This housing joins a welding robot's elbow to its forearm and holds both joints' drives. Datum: elbow axis in the arm's mid-plane; x forward, y left, z up.
- Elbow reducer, from the right: 123 mm pilot, y = −74 to −47; sixteen M6 on 135 mm.
- Elbow motor, from the left: 95 mm spigot with an O-ring of 2 mm cord, face at y = −9; four M6 on 115 mm.
- Forearm, turning about x at z = 200: bearing 145 mm outside, x = 138 to 154; retaining flange at x = 156, eight M5 on 182 mm; lip seal 122 mm outside, x = 108 to 114.
- Roll drive: 92 mm cartridge from the rear face x = 72, at y = 75.7, z = 118.8; six M5 on 103 mm.
- Rear cover and feeder bracket: three M5 and three M6 on 196 mm.
- Cable cover and conduit holder, on the right face y = −143: three M4 and two M5; under the cover the cables enter by a 46 × 54 mm window.

Motor leads leave at the rear, low down. Elbow torque peaks at 610 N m. Spatter outside, grease inside. 2,000 a year.

Two crossing axes, two gear rooms and a cable room have to sit in one stiff, light box at the end of a moving arm. I cast it in A356, tempered to T6, in sand with cores: the rooms are closed on most sides, and a die couldn't draw them.

Most walls are 6 to 7 mm; the right one is 15 mm, for the threads of the cable cover and the conduit holder. The back wall carries the forearm's moment down into the neck, and the motor leads need a window there. The window is 34 × 21 mm, and the wall round it is at least 12 mm thick.

The reducer's pilot and the motor's spigot lie in one stepped bore, so the input gear runs true to the reducer. The motor's O-ring stands 0.4 mm proud of that bore all round, and a sharp mouth would cut it. So the bore opens at the motor's face with a lead-in chamfer 1.2 mm long and 0.5 mm deep. It ends just short of the ring's groove, which begins 1.25 mm in; the spigot's last millimetre, beyond the ring, centres the motor. The roll bearing's seat and the drive cartridge's bore are both in this piece, which fixes their 111 mm gear centres. The widest seats are ground after milling. The upper body's outside has 1° of draft, and most milled faces start with 2.5 mm of stock.

CAD program (build123d, mm):

```python
"""Elbow casing."""

import functools
import math
from typing import NamedTuple
from build123d import *

ELBOW_OFFSET = 200
STOCK = 2.5  # on the machined faces of castings
GATE = 6.5  # thickness of a flat gate
DRAFT = math.tan(math.radians(1))
LEAD_IN = 0.5
HOME = 8  # each axis has a pair of pin holes or key slots that line up at its zero
PITCH = {3: 0.5, 4: 0.7, 5: 0.8, 6: 1.0, 8: 1.25, 10: 1.5, 16: 2.0}
CLEARANCE = {3: 3.4, 4: 4.5, 5: 5.5, 6: 6.6, 8: 9, 10: 11, 16: 18}
COUNTERBORE = {3: 6.5, 4: 8, 5: 10, 6: 11, 8: 15, 10: 18, 16: 30}


def facing(way, x=0.0, y=0.0, z=0.0):
    """A place whose own z points along +x, -x, +y, -y, +z or -z."""
    along = Vector(*[float(way[0] + "1") * (way[1] == k) for k in "xyz"])
    return Plane((x, y, z), x_dir=(0, 1, 0) if way[1] == "x" else (1, 0, 0), z_dir=along).location


def up(z):
    return Pos(0, 0, z)


def down(z):
    return Pos(0, 0, z) * Rot(180, 0, 0)


def polar(radius, angle):
    return radius * math.cos(math.radians(angle)), radius * math.sin(math.radians(angle))


def ring(diameter, count, start=0.0, step=None):
    return [polar(diameter / 2, start + k * (step or 360 / count)) for k in range(count)]


def corners(*points):
    """The circles (u, v, r) in the corners of an anticlockwise polygon of (u, v, radius); r is negative in a hollow corner."""
    circles = []
    for before, (u, v, r), after in zip(points[-1:] + points[:-1], points, points[1:] + points[:1]):
        here = Vector(u, v)
        a, b = (Vector(before[:2]) - here).normalized(), (Vector(after[:2]) - here).normalized()
        centre = here + (a + b) * (r / abs(a.cross(b).Z))
        circles.append((centre.X, centre.Y, math.copysign(r, b.cross(a).Z)))
    return circles


def oblong(u0, u1, v0, v1, r=0.0):
    return corners((u0, v0, r), (u1, v0, r), (u1, v1, r), (u0, v1, r))


def contour(circles, inset=0.0):
    """The outline of arcs and tangents that runs anticlockwise round circles (u, v, r)."""
    rounds = [(Vector(u, v), r - inset) for u, v, r in circles]
    if len(rounds) == 1:
        return Wire.make_circle(rounds[0][1], Plane(rounds[0][0]))
    pairs = list(zip(rounds, rounds[1:] + rounds[:1]))
    ways = [math.atan2((b - a).Y, (b - a).X) + math.asin((ra - rb) / (b - a).length) for (a, ra), (b, rb) in pairs]
    edges = []
    for ((a, ra), (b, rb)), come, go in zip(pairs, ways[-1:] + ways[:-1], ways):
        sweep = (go - come) % math.tau if ra > 0 else -((come - go) % math.tau)
        first, middle, last = (Vector(math.sin(t), -math.cos(t)) for t in (come, come + sweep / 2, go))
        if abs(ra) > 1e-6:
            edges.append(Edge.make_three_point_arc(a + first * ra, a + middle * ra, a + last * ra))
        edges.append(Edge.make_line(a + last * ra, b + last * rb))
    return Wire(edges)


def level(axis, at):
    """The sketch plane across an axis: (y, z) across x, (x, z) across y, (x, y) across z."""
    return {"x": Plane.YZ.offset(at), "y": Plane.XZ.offset(-at), "z": Plane.XY.offset(at)}[axis]


def pad(axis, circles, start, end, edge=(0, 0), draft=0.0, inset=0.0):
    """An outline drawn along an axis, narrowing by draft toward its end; edge: the radii at its start and end."""
    first = level(axis, start) * contour(circles, inset)
    if draft:
        solid = Solid.make_loft([first, level(axis, end) * contour(circles, inset + draft * abs(end - start))], ruled=True)
    else:
        solid = Solid.extrude(Face(first), level(axis, end).origin - level(axis, start).origin)
    for at, radius in zip((start, end), edge):
        if radius:
            rim = [e for e in solid.edges() if all(abs(tuple(e @ t)["xyz".index(axis)] - at) < 1e-4 for t in (0, 0.5, 1))]
            solid = solid.fillet(radius, rim)
    return solid


def rod(axis, u, v, diameter, start, end, **words):
    return pad(axis, [(u, v, diameter / 2)], start, end, **words)


class Turned(NamedTuple):
    """A piece of revolution from z = start: its steps outside and inside, each (diameter, z at which it ends)."""
    start: float
    outside: list
    inside: list = []
    chamfer: float = LEAD_IN
    taper: tuple = ()  # in place of the outside's first chamfer: how much smaller it starts across, and its length

    @property
    def end(self):
        return self.outside[-1][1]

    def side(self, inner):
        """The points (r, z) along the outside or the bore, with each proud corner chamfered."""
        steps, sign = (self.inside, -1) if inner else (self.outside, 1)
        if not steps:
            return [(0, self.start), (0, self.end)]
        other = self.outside if inner else self.inside or [(0, 0)]
        radii = [other[0][0] / 2, *(d / 2 for d, _ in steps), other[-1][0] / 2]
        stations, points = [self.start, *(z for _, z in steps)], []
        for before, r, after, z0, z1 in zip(radii, radii[1:], radii[2:], stations, stations[1:]):
            c0, c1 = (min(self.chamfer, (z1 - z0) / 4, max(sign * (r - beside), 0) / 3) * (r >= 4 or not inner) for beside in (before, after))
            points += [(r - sign * c0, z0), (r, z0 + c0)] if c0 else [(r, z0)]
            points += [(r, z1 - c1), (r - sign * c1, z1)] if c1 else [(r, z1)]
        if self.taper and not inner:
            points[:2] = [(radii[1] - self.taper[0] / 2, self.start), (radii[1], self.start + self.taper[1])]
        return points

    def section(self):
        return Face(Wire.make_polygon([(r, 0, z) for r, z in self.side(False) + self.side(True)[::-1]]))


def tube(bore, outside, start, end, chamfer=0.0):
    return Turned(start, [(outside, end)], [(bore, end)] if bore else [], chamfer)


class Cut(NamedTuple):
    """A machined feature, sunk from the plane of place along its -z, at each of spots."""
    kind: str  # drill, tap, ream, sink (flat-bottomed), pocket (round), seat (a round fit), groove (a ring), slot, face
    place: Location
    d: float
    depth: float
    spots: list = [(0, 0)]
    above: float = 0.0  # metal that stands over that plane
    cored: float = 0.0  # the diameter that is open before
    length: float = 0.0  # of a slot (between centres) or a face, along x; the width of a groove
    through: bool = False

    @property
    def drilled(self):
        """How deep the drill goes before a tap or reamer."""
        return self.depth + (0 if self.through else 2.5 * PITCH[self.d] if self.kind == "tap" else 1 if self.kind == "ream" else 0)

    @property
    def drill(self):
        return self.d - (PITCH[self.d] if self.kind == "tap" else 0.2 if self.kind == "ream" else 0)

    def solids(self):
        r, top = self.d / 2, self.above
        if self.kind == "face":
            shape = pad("z", oblong(-self.length / 2, self.length / 2, -r, r), -self.depth, top)
        elif self.kind == "slot":
            shape = pad("z", [(-self.length / 2, 0, r), (self.length / 2, 0, r)], -self.depth, top)
        elif self.kind == "groove":
            shape = Solid.revolve(tube(self.d - self.length, self.d + self.length, -self.depth, top).section(), 360, Axis.Z)
        else:
            wall = [(r + 3 * LEAD_IN, top), (r + 3 * LEAD_IN, 0), (r + LEAD_IN, 0), (r, -LEAD_IN)][0 if top else 2:] if self.kind == "seat" else [(r, top)]
            wall.append((r, -self.depth))
            if self.drilled > self.depth:
                r = self.drill / 2
                wall += [(r, -self.depth), (r, -self.drilled)]
            point = r * math.tan(math.radians(20)) * (self.kind in ("drill", "tap", "ream") and not self.through)
            shape = Solid.revolve(Face(Wire.make_polygon([(x, 0, z) for x, z in [(0, top), *wall, (0, -self.drilled - point)]])), 360, Axis.Z)
        return [shape.moved(self.place * Pos(*spot)) for spot in self.spots]


def chips(cuts):
    """All that the cuts take away."""
    return [solid for cut in cuts for solid in cut.solids()]


class Screws(NamedTuple):
    """A pattern of screws; grip is the length from under the head to where the thread begins."""
    size: int
    length: int
    grip: float
    spots: list = [(0, 0)]
    standard: str = "ISO4762"

    @property
    def flipped(self):
        """The pattern as seen from its other side."""
        return self._replace(spots=[(u, -v) for u, v in self.spots])

    def holes(self, seat, depth=None, sunk=0.0, above=0.0):
        """Clearance holes under the heads' seat, counterbored where that lies sunk in the piece."""
        hole = Cut("drill", seat, CLEARANCE[self.size], depth or self.grip, self.spots, above, through=True)
        return [Cut("sink", seat * up(sunk), COUNTERBORE[self.size], sunk, self.spots), hole] if sunk else [hole]

    def taps(self, mouth, through=0.0, above=0.0):
        return [Cut("tap", mouth, self.size, through or self.length - self.grip + 2 * PITCH[self.size], self.spots, above, through=bool(through))]


class Gear(NamedTuple):
    """Involute spur teeth, 20 degrees, with a tooth on +x."""
    module: float
    teeth: int
    start: float
    end: float
    backlash: float = 0.08

    @property
    def radius(self):
        return self.module * self.teeth / 2

    @property
    def tip(self):
        return self.module * (self.teeth + 2)

    def half_tooth(self, r):
        """Half a tooth's thickness at radius r, in degrees."""
        pressure = math.radians(20)
        there = math.acos(min(self.radius * math.cos(pressure) / r, 1))
        return math.degrees((math.pi * self.module / 2 - self.backlash) / (2 * self.radius) + math.tan(pressure) - pressure - math.tan(there) + there)

    def gaps(self):
        """What the hob takes away."""
        root, top, step = self.radius - 1.25 * self.module, self.tip / 2 + 0.2, 360 / self.teeth
        foot = max(root, self.radius * math.cos(math.radians(20)))
        flanks = [[polar(r, step / 2 + side * (step / 2 - self.half_tooth(r))) for r in (root, foot, (foot + top) / 2, top)] for side in (-1, 1)]
        edges = [Edge.make_line(flanks[0][k], flanks[1][k]) for k in (0, 3)] + [Edge.make_three_point_arc(*f[1:]) for f in flanks]
        gap = Solid.extrude(Face(Wire(edges + [Edge.make_line(*f[:2]) for f in flanks if foot > root])), (0, 0, self.end - self.start))
        return [gap.moved(up(self.start) * Rot(0, 0, k * step)) for k in range(self.teeth)]


class Dowel(NamedTuple):
    """A pin that clocks a joint; half of it stands on each side of the joint's face."""
    d: int
    length: int
    spot: tuple

    def hole(self, joint, side, through=0.0):
        """In the piece that lies toward side (1 or -1) along the joint's z."""
        mouth = joint * Pos(*self.spot) * (down(0) if side > 0 else up(0))
        return Cut("ream", mouth, self.d, through or self.length / 2 + 1, through=bool(through))


class Reducer(NamedTuple):
    carrier: float
    case: float
    flange: float
    crank_teeth: int
    carrier_screws: Screws
    case_screws: Screws

    @property
    def crank_gear(self):
        return Gear(1, self.crank_teeth, 53.5, 61)

    @property
    def crank_out(self):
        return self.crank_gear.radius + INPUT_TEETH.radius

    @property
    def case_dowel(self):
        return Dowel(5, 12, (math.hypot(*self.case_screws.spots[0]), 0))


FLANGE_END = 38
GEAR_ROOM = 65
MOTOR_FACE = 103
ELBOW_REDUCER = Reducer(105, 123, 145, 45, Screws(10, 35, 17, ring(70, 3, -35, 35) + ring(70, 3, 145, 35)), Screws(6, 30, 18, ring(135, 16, 11.25)))
ELBOW_AXIS = facing("+y", y=-112)  # in the casing
GREASE_PLUG = Screws(6, 8, 0)


def grease_port(mouth, wall, above):
    """A spot face, the plug's thread and a drilled way through the wall."""
    drilled = [Cut("drill", mouth, 4, wall, through=True), *GREASE_PLUG.taps(mouth)] if wall > 15 else GREASE_PLUG.taps(mouth, wall)
    return [Cut("sink", mouth, 14, 0, above=above), *drilled]


class Motor(NamedTuple):
    square: float
    flange: float
    length: float
    spigot: float
    collar: tuple  # diameter, end
    shaft: tuple
    screws: Screws
    end_screw: int
    sockets: tuple  # z of the power and the encoder socket, which face -x


MAIN_MOTOR = Motor(100, 10, 150, 95, (20, 5), (16, 27), Screws(6, 20, 10, ring(115, 4, 45)), 5, (-70, -134))
INPUT_TEETH = Gear(1, 18, 41, 50)
HOLDER_SCREWS = Screws(5, 10, 3, [(0, -7), (0, 7)], "ISO7380")
CLIP_TAB = 2
CLIP_SCREW = Screws(4, 10, CLIP_TAB)
ELBOW_HOME = (60, -54)
ROLL_AXIS = facing("+x", z=ELBOW_OFFSET)
ROLL_TEETH = Gear(1.5, 90, 120, 133)
PINION_TEETH = Gear(1.5, 58, 120, 126.5)
ROLL_DRIVE_ANGLE = -47
ROLL_DRIVE = polar(ROLL_TEETH.radius + PINION_TEETH.radius, ROLL_DRIVE_ANGLE)
ROLL_DRIVE_AXIS = ROLL_AXIS * Pos(*ROLL_DRIVE)
CASING_BACK = 72
CASING_FRONT = 148
ROLL_BEARING_START = 138
ROLL_FLANGE_SCREWS = Screws(5, 16, 6, ring(182, 8))
ROLL_HOUSING_SCREWS = Screws(5, 16, 8, ring(103, 6, 30))
ROLL_OUTLET_OUT = 26
CASING_SIDE, CASING_WALL, ROLL_DRUM, LOBE, ELBOW_DRUM = -143, 6, 212, 118, 152
LOBE_AT = (ROLL_DRIVE[0], ELBOW_OFFSET + ROLL_DRIVE[1])
CASING_OUTLINE = [(-134, 100, 14), (-60, 74, -12), (-20, 76, 20), (*LOBE_AT, LOBE / 2), (127, 186, -20), (0, ELBOW_OFFSET, ROLL_DRUM / 2), (-108, 290, -26), (-134, 250, 14)]
CASING_BREAST = [(98, 25, 20), (CASING_FRONT - 31, 62, 30), (CASING_FRONT - 15, 112, 14), (88, 112, 14)]
CASING_NECK = [(0, 0, ELBOW_DRUM / 2), *CASING_BREAST, (52, 84, -18)]
CASING_CHIN = [(86, 20, 14), *CASING_BREAST]
CABLE_COVER_AT = facing("-y", y=CASING_SIDE)
CABLE_COVER_SCREWS = Screws(4, 12, 5, [(80, 257), (141, 257), (81, 184)])
CASING_HOLDER_AT, CASING_WINDOW = CABLE_COVER_AT * Pos(121, 170) * Rot(0, 0, 62), oblong(90, 136, 192, 246, 10)
NECK_WINDOW, NECK_WINDOW_RIM = oblong(-6, 28, 64, 85, 10), oblong(-30, 40, 52, 120, 14)  # y, z
BACK_COVER_SCREWS = Screws(5, 10, 2, [polar(98, a) for a in (5, 55, 105)])
BRACKET_SCREWS = Screws(6, 16, 7, [polar(98, a) for a in (132, 228, 262)])
CASING_CLIP_AT = ROLL_AXIS * Rot(0, 0, 178) * Pos(68, 0, 0) * down(92) * Rot(0, 0, -90)
ROLL_OUTLET_AT = ROLL_DRIVE_AXIS * Pos(*polar(ROLL_OUTLET_OUT, -81), CASING_FRONT - 0.5)
NECK_CLIP_AT = facing("+y", 48, -3, 59) * Rot(0, 0, 168)  # holds the leads of the elbow and roll motors
EARTH_SCREW = Screws(4, 8, 1)
CASING_EARTHS_AT = [CABLE_COVER_AT * Pos(x, 253) for x in (120, 100)]
ELBOW_INLET_AT = ELBOW_AXIS * Pos(-58, 0, MOTOR_FACE - 4)
CASING_PAD_TOP = 311
USER_SCREWS = Screws(6, 12, 3)
CASING_JIG_CUTS = USER_SCREWS._replace(spots=[(124, -42), (124, 42)]).taps(up(CASING_PAD_TOP))
ROLL_SEAT = Cut("seat", ROLL_AXIS * up(156), 145, 156 - ROLL_BEARING_START, cored=130)
ELBOW_SEATS = [Cut("seat", ELBOW_AXIS * down(FLANGE_END), ELBOW_REDUCER.case, GEAR_ROOM - FLANGE_END, cored=70),
               Cut("seat", ELBOW_AXIS * down(GEAR_ROOM), MAIN_MOTOR.spigot, MOTOR_FACE - GEAR_ROOM + STOCK + 1)]
MOUTH_LENGTH, MOUTH_DEPTH = 1.2, 0.5  # the chamfer at the motor's face, over which the motor's O-ring slides into its bore
CASING_CUTS = [
    Cut("pocket", ROLL_AXIS * up(156), 200, 0, above=STOCK, cored=130),
    ROLL_SEAT,
    Cut("pocket", ROLL_AXIS * up(ROLL_BEARING_START), 140, 22, cored=108),
    Cut("seat", ROLL_AXIS * up(116), 122, 8, cored=108),
    *ROLL_FLANGE_SCREWS.taps(ROLL_AXIS * up(156)),
    Cut("face", ROLL_AXIS * Pos(0, 3) * down(CASING_BACK), ROLL_DRUM + 16, 0, above=STOCK + GATE, length=300),
    Cut("pocket", ROLL_DRIVE_AXIS * down(CASING_BACK), LOBE + 2, 0, above=STOCK, cored=84),
    Cut("seat", ROLL_DRIVE_AXIS * down(CASING_BACK), 92, 67, cored=0),
    *ROLL_HOUSING_SCREWS.taps(ROLL_DRIVE_AXIS * down(CASING_BACK)),
    *(cut for screws in (BACK_COVER_SCREWS, BRACKET_SCREWS) for cut in screws.flipped.taps(ROLL_AXIS * down(CASING_BACK))),
    *CLIP_SCREW.taps(CASING_CLIP_AT),
    Cut("pocket", ELBOW_AXIS * down(FLANGE_END), ELBOW_DRUM + 2, 0, above=STOCK, cored=114),
    *ELBOW_SEATS, *ELBOW_REDUCER.case_screws.taps(ELBOW_AXIS * down(FLANGE_END)),
    Cut("face", CABLE_COVER_AT * Pos(110, 175), 190, 0, above=2 * STOCK + 1, length=90),
    *CABLE_COVER_SCREWS.taps(CABLE_COVER_AT), *HOLDER_SCREWS.taps(CASING_HOLDER_AT),
    Cut("pocket", ELBOW_AXIS * up(MOTOR_FACE), 138, 0, above=STOCK, cored=74),
    *MAIN_MOTOR.screws.taps(ELBOW_AXIS * up(MOTOR_FACE)),
    *grease_port(ELBOW_INLET_AT, MOTOR_FACE - 4 - GEAR_ROOM, 4), *grease_port(ROLL_OUTLET_AT, 8.5, 0.5),
    ELBOW_REDUCER.case_dowel.hole(ELBOW_AXIS * up(FLANGE_END), 1), Cut("ream", facing("-y", y=-73), HOME, 12, [ELBOW_HOME], through=True),
    *CLIP_SCREW.taps(NECK_CLIP_AT), *(cut for place in CASING_EARTHS_AT for cut in EARTH_SCREW.taps(place)),
]


@functools.cache
def casing_skin():
    reducer_face, motor_face = (ELBOW_AXIS.position.Y + z for z in (FLANGE_END, MOTOR_FACE))
    with BuildPart() as skin:
        add(pad("x", CASING_OUTLINE, CASING_BACK - STOCK, CASING_FRONT, (0, 7), DRAFT))
        add(pad("x", oblong(-57, 57, 270, CASING_PAD_TOP, 5), 112, 136, (3, 3)))  # pad for the user's equipment
        fillet(skin.new_edges, 3)
        add(rod("x", 0, ELBOW_OFFSET, 194, CASING_FRONT - 4, 156 + STOCK, draft=DRAFT))
        add(pad("y", CASING_NECK, reducer_face + 1, motor_face - 2, (8, 0)))
        add(pad("y", CASING_CHIN, -30, 90, (0, 10)))
        add(rod("y", 0, 0, ELBOW_DRUM - 2, reducer_face - STOCK, reducer_face + 20))
        add(pad("y", oblong(-52, 52, -52, 52, 22), motor_face - 10, motor_face + STOCK))
        add(rod("y", *ELBOW_HOME, 20, -73, -61))  # ear for the home pin
        add(rod("y", 84, 66, 20, -70, -79, edge=(0, 3)))  # clamping boss
        add(rod("z", 0, 0, 14, -14, 0).moved(NECK_CLIP_AT))
    return skin.part


@functools.cache
def casing_rooms():
    wall, gear_room = CASING_WALL, ELBOW_AXIS.position.Y + GEAR_ROOM - STOCK
    with BuildPart() as room:
        add(pad("x", CASING_OUTLINE, CASING_BACK + wall, CASING_FRONT - wall, (3, 3), inset=wall + 1))
        add(pad("y", CASING_NECK, -66, -18, (3, 3), inset=wall + 0.5))
        add(pad("y", CASING_CHIN, -40, 83, (3, 3), inset=wall + 1))
        add(pad("y", oblong(60, 160, 80, 280), CASING_SIDE - 10, CASING_SIDE + 15), mode=Mode.SUBTRACT)
        add(pad("x", NECK_WINDOW_RIM, CASING_BACK, CASING_BACK + 2 * wall, (0, 4)), mode=Mode.SUBTRACT)
        add(rod("x", 0, ELBOW_OFFSET, 180, CASING_BACK - 25, CASING_BACK + 12))
        add([rod("x", y, ELBOW_OFFSET + z, 16, CASING_BACK - STOCK, CASING_BACK + 21, edge=(0, 4)) for y, z in BACK_COVER_SCREWS.spots + BRACKET_SCREWS.spots], mode=Mode.SUBTRACT)
        add(rod("x", 0, ELBOW_OFFSET, 156, 104, 160, edge=(5, 0)), mode=Mode.SUBTRACT)
        add(rod("x", 0, ELBOW_OFFSET, 201, 138, 160), mode=Mode.SUBTRACT)
        add(rod("x", *tuple(CASING_CLIP_AT.position)[1:], 13, CASING_CLIP_AT.position.X, 112), mode=Mode.SUBTRACT)
        add(rod("x", *LOBE_AT, LOBE - 2, CASING_BACK - STOCK, 90), mode=Mode.SUBTRACT)
        add(rod("x", *LOBE_AT, LOBE - 12, 80, 160), mode=Mode.SUBTRACT)
        add(rod("y", 0, 0, ELBOW_DRUM - 2, -80, -5), mode=Mode.SUBTRACT)
        add(pad("y", CASING_WINDOW, CASING_SIDE - 25, CASING_SIDE + 20))  # from the cable cover
        add(pad("z", oblong(80, 110, 30, 76, 10), -20, 28))  # to the elbow motor
        add(pad("x", NECK_WINDOW, CASING_BACK - 25, CASING_BACK + 16))  # for the leads of the elbow and roll motors
    with BuildPart() as roll:
        add(rod("x", 0, ELBOW_OFFSET, 137, 116 + STOCK, 185))
        add(rod("x", 0, ELBOW_OFFSET, 114, 100, 120))
        add(rod("x", *LOBE_AT, 88, CASING_BACK - 25, 139 - STOCK))
    with BuildPart() as elbow:
        add(rod("y", 0, 0, ELBOW_REDUCER.case - 2 * STOCK, -100, gear_room))
        add(rod("y", 0, 0, MAIN_MOTOR.spigot - 2 * STOCK, gear_room - 1, 20))
    return [room.part, roll.part, elbow.part]


with BuildPart() as casing:
    add(casing_skin())
    for room in casing_rooms():
        add(room, mode=Mode.SUBTRACT)
    add(chips(CASING_CUTS + CASING_JIG_CUTS), mode=Mode.SUBTRACT)
    bore = MAIN_MOTOR.spigot / 2  # the cone runs on past both ends of the chamfer
    add(Solid.make_cone(bore - MOUTH_DEPTH, bore + 2 * MOUTH_DEPTH, 3 * MOUTH_LENGTH).moved(ELBOW_AXIS * up(MOTOR_FACE - 2 * MOUTH_LENGTH)), mode=Mode.SUBTRACT)

result = casing.part
```
